The lid closes the top rear of our pool robot. It opens 100° to free the dirt basket, and carries the water outlet.

From the pool floor under the front axle (x across, y rearward, z up): the hinge pin is 4 mm thick, knurled to 4.2 mm where the right arm holds it, at y 280, z 197.6, and passes two shell notches 4.8 mm wide at x ±66. The shell's opening narrows from 288 mm at y 60 to 252 at y 250. The deck below is at z 192. The surface runs from z 246 at y 75 through 249 at 150 to 233 at 285. In front, a latch turns on a 3 mm pin at y 53, z 231, its arms at x ±38. Its spring, 7.4 mm across, bears on the lid at x 0, y 67, z 240. The front cover ends 0.5 mm ahead of a line through (±49.6, 65), (±105, 74) and (±180, 97). A grille 88 × 92 mm sits at y 171 to 263, its frame reaching 6.5 mm below the surface. A duct trough 98 mm wide meets the lid at z 222, from y 114 to 262, with screw holes at (±55, 148) and (±55, 232).

The basket's springs push up with 36 N at y 201. No air may stay under the lid. 20,000 yearly.

Sun and a large visible face call for ASA, 2.4 mm thick.

The lid forms the roof and upper side walls of the outlet duct itself, so the trough below needs only four screws into bosses. A raised ridge frames the grille.

Two arms, 3.6 mm thick at their tips, reach down into the notches. The right knuckle is bored 3.95 mm and grips the pin; the left is 4.2 mm and turns free, so one pressed pin is enough. The arms' rear edges meet the notch floors when the lid stands open, which makes the stop.

The springs put 36 × 79 / 227 = 13 N on the latch, carried by two lugs 2.8 mm thick. Hollow posts at (±120, 102) rest on the deck and hold up the wide front corners. Four slots near the front let out most of the air, and most of the duct's own leaves through the grille. With the robot level, these alone would leave some: about 3 mm deep just ahead of the duct, where the roof is higher than the slots, 4 mm in the duct ahead of the grille, whose frame hangs that far below the roof, and 7 mm behind the duct, between the roof at z 237 and the rear seam at z 230. So five more slots, 2.2 mm wide, open the roof there: two 24 mm long, laid across the middle at y 111 and y 150, one lengthwise at x 0 from y 263 to 274, through the ridge, and one at each of x ±52 from y 245 to 253, where the duct's wall, the arm and the rib between them would hold another 3 mm. In all these places less than 1 mm then stays. Side cores form the pin holes.

CAD program (build123d, mm):

```python
"""Lid."""

import functools
import math
from build123d import *

def polar(r, degrees, at=(0, 0)):
    return at[0] + r * math.cos(math.radians(degrees)), at[1] + r * math.sin(math.radians(degrees))


def mirrored(half):
    """A whole outline from its right half."""
    return [*half, *((-p[0], *p[1:]) for p in reversed(half) if p[0])]


def oblong(width, length, r=0, at=(0, 0)):
    return [(at[0] + i * width / 2, at[1] + j * length / 2, r) for i, j in ((1, -1), (1, 1), (-1, 1), (-1, -1))]


def both(*spots):
    return [(side * x, y) for x, y in spots for side in (-1, 1)]


DRAFT = 0.6  # degrees, on walls, ribs and bores
WALL = 2.4  # covers, ducts
SEAM = 0.5  # gap between two covers
CORNER = WALL / 2
GATE_GAP = 0.6  # room for the vestige of a gate
PILOT = {2.9: 2.35, 3.5: 2.85, 4.2: 3.4}
BOSS = {2.9: 6.0, 3.5: 7.2, 4.2: 8.6}
HULL_ROWS = [(45, -71, 161.3, 160, 315), (75, -68, 160.7, 159.4, 313), (105, -65.5, 160, 158.5, 311.5), (135, -62.5, 159.3, 156.5, 309),
             (165, -58.5, 157.6, 152, 305), (195, -53.5, 153, 143, 298), (225, -47.5, 144, 129, 289), (255, -40, 130, 109, 277)]
NOSE_SWEEP = [(0.28, 2.2), (0.53, 8), (0.75, 18), (0.88, 30), (0.96, 49), (0.993, 80)]  # share of the half width, distance behind the nose
TAIL_SWEEP = [(0.965, 42), (0.85, 17), (0.5, 3.5)]
WAIST_Y, HIPS_Y = 80, 240
DOME_STEP = 30
DOME_ROWS = [(-75, 202, 10, 40, 300), (-45, 218, 10, 36, 300), (-15, 229, 9, 29, 300), (15, 236.5, 10, 17, 280), (45, 242.5, 12, 10, 230),
             (75, 246, 13, 8, 170),
             (105, 248, 14, 8, 120), (135, 249, 15, 8, 85), (165, 249, 16, 8, 60), (195, 248, 16.5, 8, 45), (225, 245.5, 17, 7, 38),
             (255, 241, 17, 6, 35),
             (285, 233, 16, 6, 35), (315, 221, 15, 6, 35)]
OPENING = [(144.5, -2), (144, 60, 900), (137, 150, 1400), (126, 250, 130), (106, 305)]
LID_EDGE = [(180, 97), (105, 74, 400), (49.6, 65, 7), (49.6, 48.5, 1)]
DECK = 192
GRILLE_HALF, GRILLE_CLIP, GRILLE_CLIP_Y, GRILLE_CATCH = 44, 16, 217, 223
GRILLE = [(35, 171, 16), (GRILLE_HALF, 202, 60), (GRILLE_HALF, 230, 80), (39, 263, 12)]
BEZEL = 4
VENTS, VENT_Y, VENT_LENGTH = (-27, -9, 9, 27), 72, 24
# Slots where air would stay, as (width, length, middle): ahead of the duct, in it, behind it, and behind the ribs between duct and arms
HIGH_VENTS = [(24, 2.2, (0, 111)), (24, 2.2, (0, 150)), (2.2, 11, (0, 268.5)), *((2.2, 8, at) for at in both((52, 249)))]
HINGE = (280, 197.6)
HINGE_X = 66
HINGE_PIN = 4
KNUCKLE = 5.4
ARM = 3.6
HINGE_SEAT = HINGE_PIN - 0.05  # the hole that holds the pin
LATCH_PIVOT, LATCH_ARM_X, LATCH_SPRING_Y = (53, 231), 38, 67
LATCH_SPRING_Z = (226, 240)
DUCT_HALF, DUCT_FRONT, DUCT_KNEE, DUCT_REAR = 49, 114, 223, 262
DUCT_FLOOR, DUCT_RIM, DUCT_LIP, DUCT_RISE = 198, 222, 229.5, 40
LID_POSTS = both((120, 102))
DUCT_SCREWS = both((55, 148), (55, 232))


def slope(degrees=DRAFT):
    return math.tan(math.radians(degrees))


def outline(corners, z=0, grow=0):
    """A closed wire round corners (x, y, radius), moved outward by grow."""
    spots = [Vector(c[0], c[1], z) for c in corners]
    hand = math.copysign(1, sum(a.cross(b).Z for a, b in zip(spots, spots[1:] + spots[:1])))
    bends = []
    for k, corner in enumerate(corners):
        u, v = (spots[k] - spots[k - 1]).normalized(), (spots[(k + 1) % len(spots)] - spots[k]).normalized()
        tip = spots[k] + Vector(u.Y + v.Y, -u.X - v.X) * (hand * grow / (1 + u.dot(v)))
        turn = math.atan2(u.cross(v).Z, u.dot(v))
        if len(corner) > 2 and corner[2]:
            r = max(corner[2] + grow * hand * math.copysign(1, turn), 0.3)
            reach = r * math.tan(abs(turn) / 2)
            bends.append((tip - u * reach, tip + (v - u).normalized() * r * (1 / math.cos(turn / 2) - 1), tip + v * reach))
        else:
            bends.append((tip,))
    edges = []
    for bend, following in zip(bends, bends[1:] + bends[:1]):
        edges += [Edge.make_three_point_arc(*bend)] if len(bend) == 3 else []
        edges.append(Edge.make_line(bend[-1], following[0]))
    return Wire(edges)


def prism(corners, z0, z1, grow=0, draft=0):
    """The outline at z0, carried to z1; it narrows on the way by the draft."""
    if not draft:
        return Solid.extrude(Face(outline(corners, z0, grow)), (0, 0, z1 - z0))
    return Solid.make_loft([outline(corners, z0, grow), outline(corners, z1, grow - abs(z1 - z0) * slope(draft))], ruled=True)


def across(corners, x0, x1, grow=0, draft=0):
    """The same for an outline of (y, z), carried along x."""
    return prism(corners, x0, x1, grow, draft).moved(Location(Plane.YZ))


def rod(d, z0, z1, at=(0, 0), draft=0):
    """A round post or hole, d across at z0; it narrows toward z1 by the draft."""
    base, high = Plane((*at, z0), x_dir=(1, 0, 0), z_dir=(0, 0, z1 - z0)), abs(z1 - z0)
    return Solid.make_cone(d / 2, d / 2 - high * slope(draft), high, base) if draft else Solid.make_cylinder(d / 2, high, base)


def rod_x(d, x0, x1, at, draft=0):
    return rod(d, x0, x1, at, draft).moved(Location(Plane.YZ))


def turned(profile, at=(0, 0)):
    """A profile of (radius, z, corner radius), revolved about z."""
    return Solid.revolve(Face(outline(profile).moved(Location(Plane.XZ))), 360, Axis.Z).moved(Pos(*at))


def rib(a, b, root, tip, thick):
    """A straight rib from a to b, thick at its tip and drafted toward its root."""
    side = (Vector(*b) - Vector(*a)).normalized().cross(Vector(0, 0, thick / 2))
    return prism([(p.X, p.Y) for p in (Vector(*a) + side, Vector(*b) + side, Vector(*b) - side, Vector(*a) - side)], tip, root, draft=-DRAFT)


def boss(screw, tip, root, at):
    return rod(BOSS[screw], tip, root, at, -DRAFT)


def pilot(screw, mouth, floor, at):
    """The cored hole for a thread-forming screw, with its lead-in."""
    r, way = PILOT[screw] / 2, math.copysign(1, floor - mouth)
    return turned([(0, mouth), (r + 0.4, mouth), (r, mouth + 0.5 * way), (r - abs(floor - mouth) * slope(), floor), (0, floor)], at)


def creases(shape, inside=True, skip=frozenset()):
    """The sharp inside corners of a shape, or its sharp outside edges."""
    met, found = {}, ShapeList()
    for face in shape.faces():
        for edge in (edge for edge in face.edges() if edge not in skip):
            normal = face.normal_at(edge @ 0.5)
            if edge in met and normal.dot(met[edge]) < math.cos(math.radians(25)) and (normal.cross(met[edge]).dot(edge % 0.5) < 0) == inside:
                found.append(edge)
            met[edge] = normal
    return found


def roots(builder):
    """The inside corners that the last feature has made."""
    kept = set(builder.obj_before.edges()) & set(builder.part.edges())
    before = creases(builder.obj_before, skip=kept)
    return [edge for edge in creases(builder.part, skip=kept) if all(old.distance_to(edge @ 0.5) > 0.01 for old in before)]


def sides(shape):
    return [shape, shape.mirror(Plane.YZ)]


@functools.cache
def hull(t=0):
    """The body's wall, lofted through level rings."""
    rings = []
    for z, nose, waist, hips, tail in HULL_ROWS:
        half = [(0, nose), *((share * waist, nose + back) for share, back in NOSE_SWEEP), (waist, WAIST_Y),
                (0.65 * waist + 0.35 * hips, (WAIST_Y + HIPS_Y) / 2),
                (hips, HIPS_Y), *((share * hips, tail - ahead) for share, ahead in TAIL_SWEEP), (0, tail)]
        rings.append([Vector(x, y, z) for x, y in half])
    steps = [0]
    for a, b in zip(rings[3], rings[3][1:]):
        steps.append(steps[-1] + (b - a).length)
    curve = lambda points, side: Edge.make_spline([Vector(side * p.X, p.Y, p.Z) for p in points], [Vector(side, 0), Vector(-side, 0)],
            parameters=steps, scale=False)
    wires = []
    for k, ring in enumerate(rings):
        edge, below, above, points = curve(ring, 1), rings[max(k - 1, 0)], rings[min(k + 1, len(rings) - 1)], []
        for p, low, high in zip(ring, below, above):
            way = edge.tangent_at(p)
            inward = Vector(-way.Y, way.X)
            points.append(p + inward * t * math.hypot(1, (high - low).dot(inward) / (high.Z - low.Z)))
        wires.append(Wire([curve(points, 1), curve(points, -1)]))
    return Solid.make_loft(wires)


def crown(x, y):
    """The dome's height over a place."""
    k = min(max(int((y - DOME_ROWS[0][0]) // DOME_STEP), 0), len(DOME_ROWS) - 2)
    near = DOME_ROWS[min(max(k - 1, 0), len(DOME_ROWS) - 4):][:4]
    weights = [math.prod((y - other[0]) / (row[0] - other[0]) for other in near if other is not row) for row in near]
    return sum(w * (top - fall * (math.hypot(x, ridge) - ridge) / (math.hypot(100, ridge) - ridge) - shoulder * (x / 150) ** 6)
               for w, (_, top, fall, shoulder, ridge) in zip(weights, near))


@functools.cache
def dome(t=0):
    """All that lies under the top of the body."""
    def under(x, y):
        normal = Vector(crown(x - 0.5, y) - crown(x + 0.5, y), crown(x, y - 0.5) - crown(x, y + 0.5), 1)
        return Vector(x, y, crown(x, y) - t * normal.length)

    wires = []
    for y, *_ in DOME_ROWS:
        top = Edge.make_spline([under(x, y) for x in range(-168, 169, 21)], parameters=list(range(17)))
        wires.append(Wire([top, *Wire.make_polygon([top @ 1, (168, y, 20), (-168, y, 20), top @ 0], close=False).edges()]))
    return Solid.make_loft(wires)


def lid_edge(grow=0):
    return prism(mirrored([(180, 330), *LID_EDGE]), 185, 265, grow)


@functools.cache
def lid_form(t=0):
    """The dome with the shallow panel that holds the vents."""
    return dome(t) - (prism(mirrored([(42, 40), (45, 92, 14)]), 235, 255, t, -20) - dome(t + 1))


def hinge_arm():
    """Its rear edge lies on the floor of the shell's notch when the lid stands open."""
    (y, z), rear = HINGE, HINGE[0] + KNUCKLE
    side = [(rear, z - 5.5, KNUCKLE), (y - 2.6, z - 5.5, KNUCKLE), (y - 28, z + 24.8), (y - 90, 238), (y - 90, 250),
            (rear + (255.5 - z) * slope(1), 250)]
    return across(side, HINGE_X - 3, HINGE_X + 3) & rib((HINGE_X, y - 95), (HINGE_X, y + 10), 250, DECK, ARM)


def duct_plan():
    return mirrored([(DUCT_HALF, DUCT_FRONT - 9), (DUCT_HALF, DUCT_REAR, 3)])


def over_duct_floor(t=0):
    """The floor rises to the rear, clear of the shell's rim as the lid swings."""
    end = polar(70, DUCT_RISE, (DUCT_KNEE, DUCT_FLOOR))
    return across([(90, DUCT_FLOOR), (DUCT_KNEE, DUCT_FLOOR, 30), end, (end[0], 270), (90, 270)], -70, 70, -t)


pivot_y, pivot_z = LATCH_PIVOT
spring, clip_x = (0, LATCH_SPRING_Y), GRILLE_HALF - 2.6
with BuildPart() as lid:
    add(lid_form() - lid_form(WALL))
    add(sides(hinge_arm() & lid_form(WALL / 2)))
    fillet([edge for edge in roots(lid) if edge.length > 80], CORNER)
    for limit in (hull(), prism(mirrored(OPENING), 185, 260, -SEAM - 0.3), lid_edge()):
        add(limit, mode=Mode.INTERSECT)
    add(((prism(mirrored(GRILLE), 225, 255, BEZEL) - prism(mirrored(GRILLE), 225, 255, GATE_GAP)) & dome(-1.1)) - dome(WALL / 2))
    add(prism(mirrored(GRILLE), 225, 255, -3.5), mode=Mode.SUBTRACT)
    add([prism(oblong(2.2, VENT_LENGTH, 1, (x, VENT_Y)), 235, 255) for x in VENTS], mode=Mode.SUBTRACT)
    # These start lower, as the roof falls to the rear
    add([prism(oblong(width, length, 1, at), 225, 255) for width, length, at in HIGH_VENTS], mode=Mode.SUBTRACT)
    # Under it: walls of the outlet duct, bosses, rests, ribs, the grille's catches, the latch's lugs, stops and peg
    plan, lug_x, clip_y = duct_plan(), LATCH_ARM_X + 3.4, (GRILLE_CLIP_Y - GRILLE_CLIP / 2 - 1, GRILLE_CLIP_Y + GRILLE_CLIP / 2 + 1)
    walls = prism(plan, DUCT_RIM, 255, draft=-DRAFT) - prism(plan, DUCT_RIM, 255, -1.4, DRAFT) - prism(oblong(120, 20, 0, (0, DUCT_FRONT - 10)),
            215, 260)
    walls -= prism(oblong(110, 60, 0, (0, DUCT_REAR)), 215, DUCT_LIP) - over_duct_floor(WALL)
    hung = [walls, *(boss(3.5, DUCT_RIM, 255, at) for at in DUCT_SCREWS),
            *(rod(7, DECK, 245, at, -DRAFT) for at in LID_POSTS),
            rib((0.7 - DUCT_HALF, DUCT_FRONT + 1.2), (DUCT_HALF - 0.7, DUCT_FRONT + 1.2), 255, 238.5, 1.4),
            *sides(rib((DUCT_HALF - 0.7, HINGE[0] - 37), (HINGE_X, HINGE[0] - 37), 245, DUCT_RIM + 3.5, 1.4)),
            *sides(rib((clip_x, clip_y[0]), (clip_x, clip_y[1]), 250, GRILLE_CATCH, 1.4)),
            *sides(rib((lug_x, pivot_y - 3.8), (lug_x, pivot_y + 7.5), 250, pivot_z - 4, 2.8)),
            *sides(rib((lug_x - 14, pivot_y + 6.3), (lug_x, pivot_y + 6.3), 250, pivot_z + 5.6, 1.4)),
            rod(8, LATCH_SPRING_Z[1], 250, spring, -1), rod(4.6, LATCH_SPRING_Z[1] - 3, 250, spring, -1)]
    add([part & lid_form(WALL / 2) for part in hung])
    add([pilot(3.5, DUCT_RIM, crown(*at) - 2.8, at) for at in DUCT_SCREWS]
        + [rod(4, DECK, crown(*at) - 3, at, DRAFT) for at in LID_POSTS], mode=Mode.SUBTRACT)
    add(rod(2.4, LATCH_SPRING_Z[1] - 3, 243, spring), mode=Mode.SUBTRACT)
    # The hinge pin's knurl sits in the right knuckle, which the shell's notch holds in place; the left knuckle is free on it
    knuckles = [rod_x(d, x - 4, x + 4, HINGE) for d, x in ((HINGE_SEAT, HINGE_X), (HINGE_PIN + 0.2, -HINGE_X))]
    add(sides(rod_x(2.95, LATCH_ARM_X, LATCH_ARM_X + 8, LATCH_PIVOT)) + knuckles, mode=Mode.SUBTRACT)

result = lid.part
```
